- Holds and heats capped tubes on a shaking stage: at least 12 of 1.5 ml, 8 of 0.5 ml and three strips of eight 0.2 ml, together.
- Wells: 1.5 ml, 11.0 across for 15, then tapering to a 3 mm radius at 33 deep. 0.5 ml, 8.1 across for 13, the same radius at 25. 0.2 ml, 17° cone from a 6.2 mouth, 13 deep, at 9.0 pitch.
- Datum: the heating plate's top face and centre. M4 threads at (±22.95, ±22.95), 6.8 deep; 3 mm hex key from above.
- Around it: a frame with an 83.2 × 73.2 window in its 2 mm floor, 114 × 79 room above, and screw heads up to z 4.4 at (±49, ±30).
- Lid ceiling at z 49.5; tubes up to 45 long.
- Mass at most 0.45 kg, or the stage's balance suffers.
- 70 N thumb push, 44 m/s², 100 °C, ethanol.

Even heat wants a good conductor, and the mass limit wants a light one: 6061 aluminium, milled.

Tube bottoms should all be near the plate, so the top is stepped: 36.5 high for the large wells, 27 for the middle ones, 21 for the small. The bottoms then lie 3.5, 2 and 8 above the plate. The 15 large and 10 middle wells share a 15.3 pitch, and the 32 small ones stand in double rows on both sides.

Only an 82 × 72 foot passes through the frame's window. Above z 6 the block passes 1.6 over the screw heads and leaves room under it for spilt liquid.

Solid metal between the wells would be too heavy. Sixteen bores of 8.5 between them, joined by 1.5 mm slits, bring it to about 0.40 kg and leave at least 1 mm of wall below the wells' lead-ins. The four corner bores also take the M4 screws, whose heads sit 6.5 above the plate.

The part in CadQuery (millimetres):

```python
"""Block."""

from math import asin, atan2, cos, hypot, radians, sin, tan
import cadquery as cq

BLOCK = (113, 78)
LOW, MID, HIGH, TIER, PITCH = 21, 27, 36.5, 75, 15.3
SLIT, SLIT_FLOOR, CORE_D, CORE_FLOOR = 1.5, 9, 8.5, 6.5
BLOCK_FOOT, WING = (82, 72), 6
LARGE_WELL = (11, 15, 33, 3)  # tube 1.5 hole: bore, its depth, whole depth, radius at the bottom
MEDIUM_WELL = (8.1, 13, 25, 3)  # tube 0.5 hole
SMALL_WELL = (6.2, 17, 3.2, 13)  # tube 0.2 hole: mouth, cone angle, bore below the cone, whole depth
LARGE_WELLS = [(i * PITCH, j * PITCH) for j in (-1, 0, 1) for i in range(-2, 3)]
MEDIUM_WELLS = [(i * PITCH, j * PITCH) for j in (-2, 2) for i in range(-2, 3)]
STRIP_PITCH, STRIPS_X = 9, 47  # pitch 9 (ANSI/SLAS 4), for 8-tube strips and multichannel pipettes
SMALL_WELLS = [(x + i * STRIP_PITCH, (j - 3.5) * STRIP_PITCH) for x in (-STRIPS_X, STRIPS_X) for i in (-0.5, 0.5) for j in range(8)]
GAPS = [(i - 1.5) * PITCH for i in range(4)]
BLOCK_SCREWS = [(x, y) for x in GAPS[::3] for y in GAPS[::3]]
UP = (True, True, False)


def turned(*points):
    return cq.Workplane("XZ").polyline(points).close().revolve(360, (0, 0), (0, 1))


def well(d, straight, depth, r):
    """A well: lead-in, bore, and a cone that runs into a round bottom."""
    taper = well_taper(d, straight, depth, r)
    middle = (radians(90) + taper) / 2
    return (
        cq.Workplane("XZ")
        .moveTo(0, -depth)
        .lineTo(0, 0)
        .lineTo(d / 2 + 0.5, 0)
        .lineTo(d / 2, -0.5)
        .lineTo(d / 2, -straight)
        .lineTo(r * cos(taper), r - depth - r * sin(taper))
        .threePointArc((r * cos(middle), r - depth - r * sin(middle)), (0, -depth))
        .close()
        .revolve(360, (0, 0), (0, 1))
    )


def well_taper(d, straight, depth, r):
    """The angle of the cone's side, which is tangent to the bottom."""
    drop = depth - r - straight
    return atan2(d / 2, drop) - asin(r / hypot(d / 2, drop))


def placed(tool, points, z):
    shape = tool.val()
    return cq.Workplane("XY", origin=(0, 0, z)).pushPoints(points).eachpoint(lambda loc: shape.moved(loc))


def make_block():
    mouth, angle, bore, depth = SMALL_WELL
    cone = (mouth - bore) / 2 / tan(radians(angle / 2))
    wing = cq.Workplane("XY", origin=(0, 0, WING))
    body = (
        cq.Workplane("XY")
        .box(*BLOCK_FOOT, WING, centered=UP)
        .union(wing.box(*BLOCK, LOW - WING, centered=UP))
        .union(wing.box(TIER, TIER, MID - WING, centered=UP))
        .union(wing.box(TIER, 3 * PITCH, HIGH - WING, centered=UP))
    )
    for top, wells, sizes in ((HIGH, LARGE_WELLS, LARGE_WELL), (MID, MEDIUM_WELLS, MEDIUM_WELL)):
        body = body.cut(placed(well(*sizes), wells, top))
    small_well = turned((0, 0), (mouth / 2, 0), (bore / 2, -cone), (bore / 2, 0.3 * bore - depth), (0, -depth))
    body = body.cut(placed(small_well, SMALL_WELLS, LOW))

    # bores and slits save mass
    cores = (
        cq.Workplane("XY", origin=(0, 0, CORE_FLOOR))
        .pushPoints([(x, y) for x in GAPS for y in GAPS])
        .circle(CORE_D / 2)
        .extrude(HIGH)
    )
    slits = (
        cq.Workplane("XY", origin=(0, 0, SLIT_FLOOR))
        .pushPoints([(x, 0) for x in GAPS])
        .rect(SLIT, BLOCK[1])
        .extrude(HIGH)
    )
    cross_slits = (
        cq.Workplane("XY", origin=(0, 0, LOW + 0.5))
        .pushPoints([(0, y) for y in GAPS])
        .rect(TIER, SLIT)
        .extrude(HIGH)
    )
    screws = cq.Workplane("XY").pushPoints(BLOCK_SCREWS).circle(2.25).extrude(HIGH, both=True)
    return body.cut(cores).cut(slits).cut(cross_slits).cut(screws)


result = make_block()
```
